The front door of a vehicle body wraps round the corner, and its hinges must not show from outside. This is the fixed half of one hinge. Datum: the vertical pivot axis; x forward, y outward.

- Fixed to: the inner face of a steel door post, at y = -8.9, from x = -52 to -27. Welding is allowed.
- Pivot: a steel pin 5 in diameter, held tight in this part and turning in the door's lug.
- Door: its outer faces lie 10 in front of the pivot and 10 outside it. It is steel sheet 3.04 thick, bent round the corner to an outside radius of 12. Its wrapped edge ends at x = -10 and swings inward past the pivot as the door opens at least 90°.
- Load at the upper hinge, with a hand leaning on the door: 180 N down and 210 N sideways.
- Damp, 2 to 8 °C.
- Two per vehicle, 90 a year.

The door's edge is the obstacle. Its outer corner is at (-10, 10), so it swings on a radius of 14.1 and passes between the pivot and the door post. A straight arm would block it. I let the arm go inward from the post, across behind the pivot, and out again to the pin, as a hook. Its near edge lies 18 behind the axis, 3.9 outside the circle of the swinging corner.

The cross piece is 14 wide and the knuckle only 11, so that the door's sheet can fold round it. The foot takes the full 25 of the post for its weld.

It is flat, so I laser-cut it from 6.35 mm S355. Over the 27 mm from pivot to post, 180 N down gives 52 MPa and 210 N sideways 27 MPa, together about 80. The twist in the cross piece, 180 N × 25 mm, adds about 32 MPa of shear, which makes about 100 in all, far below yield. The pin's hole is finished 0.02 under 5, so the pin presses in and stays.

The part in FreeCAD (millimetres):

```python
"""Front hinge arm."""

import math
import FreeCAD as App
import Part
from FreeCAD import Vector

T3 = 3.04
T6 = 6.35
T16 = 15.88
LENGTH = 780
HALF = 325
INNER = HALF - T3
FRONT_PIVOT = (LENGTH - 10, HALF - 10)
PIVOT_D = 5
KNUCKLE_R = 5.5
JAMB_X = 718
JAMB_W = 25


def profile(points):
    """A closed outline; a third number rounds that corner."""
    corners = [Vector(p[0], p[1], 0) for p in points]
    arcs, ends = [], []
    for i, p in enumerate(points):
        c = corners[i]
        if len(p) < 3:
            arcs.append(None)
            ends.append((c, c))
            continue
        r = p[2]
        u = (corners[i - 1] - c).normalize()
        v = (corners[(i + 1) % len(corners)] - c).normalize()
        half = u.getAngle(v) / 2
        setback = r / math.tan(half)
        start, end = c + u * setback, c + v * setback
        middle = c + (u + v).normalize() * (r / math.sin(half) - r)
        arcs.append(Part.Arc(start, middle, end).toShape())
        ends.append((start, end))

    edges = []
    for i, arc in enumerate(arcs):
        edges.append(Part.LineSegment(ends[i - 1][1], ends[i][0]).toShape())
        if arc:
            edges.append(arc)
    return Part.Face(Part.Wire(edges))


def slab(points, z0, z1):
    face = profile(points)
    face.translate(Vector(0, 0, z0))
    return face.extrude(Vector(0, 0, z1 - z0))


def make_front_hinge_arm():
    """Concealed hinge, fixed half; it hooks round the door's edge"""
    r, x, y = KNUCKLE_R, JAMB_X - FRONT_PIVOT[0], INNER - T16 - FRONT_PIVOT[1]
    arm = slab([(x, y), (x, -32, 8), (r, -32, 8), (r, r, r - 0.1), (-r, r, r - 0.1), (-r, -18, 3), (x + JAMB_W, -18, 3), (x + JAMB_W, y)], 0, T6)
    return arm.cut(Part.makeCylinder((PIVOT_D - 0.02) / 2, T6))


result = make_front_hinge_arm()
Part.show(result)
```
